- Bottom of a low floor stand that carries a robot arm. It spreads the load to the floor anchors.
- Datum: centre of the plate.
- Four M16 floor anchors at x ±235, y ±185 mm.
- A 200 mm square column is welded on top in the middle. Four ribs, 10 mm thick, run out from the middle of its sides to 208 mm from the centre.
- Worst overturning moment about 500 Nm, in any direction.
- Mass below 40 kg, so that the stand stays within its hoist limit.
- Indoor workshop with splashes; people walk past it.
- 1,000 a year.

The anchors and the ribs set the outline. A 530 mm square leaves 21 mm of steel between each anchor hole and the nearest edge, and it reaches past the rib ends. The holes are 18 mm, which gives an M16 anchor 1 mm of play all round.

I take S235 plate, because it welds easily and is laser cut with its holes in one pass. At 16 mm it weighs 35 kg; 20 mm would weigh about 44 kg and break the limit. Strength isn't the issue. The moment pulls 500 / 0.37 = 1.35 kN on a pair of anchors, 85 mm from the column's face, and that bends the plate to about 5 MPa.

The corners have a 56 mm radius and the outer edges are broken by 0.5 mm, for the sake of passing feet and hands. Paint keeps off rust.

The part in CadQuery (millimetres):

```python
"""Floor plate."""

import cadquery as cq

PLATE = 16
FLOOR_PLATE = 530
PLATE_CORNER = 28
PLATE_EDGE = 0.5  # break of the cut edges
ANCHORS, ANCHOR_HOLE = (470, 370), 18


def make_floor_plate():
    return (
        cq.Workplane("XY")
        .box(FLOOR_PLATE, FLOOR_PLATE, PLATE, centered=(True, True, False))
        .edges("|Z")
        .fillet(2 * PLATE_CORNER)
        .faces("<Z")
        .edges()
        .chamfer(PLATE_EDGE)
        .faces(">Z")
        .workplane(origin=(0, 0, PLATE))
        .rarray(*ANCHORS, 2, 2)
        .hole(ANCHOR_HOLE)
        .faces(">Z")
        .edges()
        .chamfer(PLATE_EDGE)
    )


result = make_floor_plate()
```
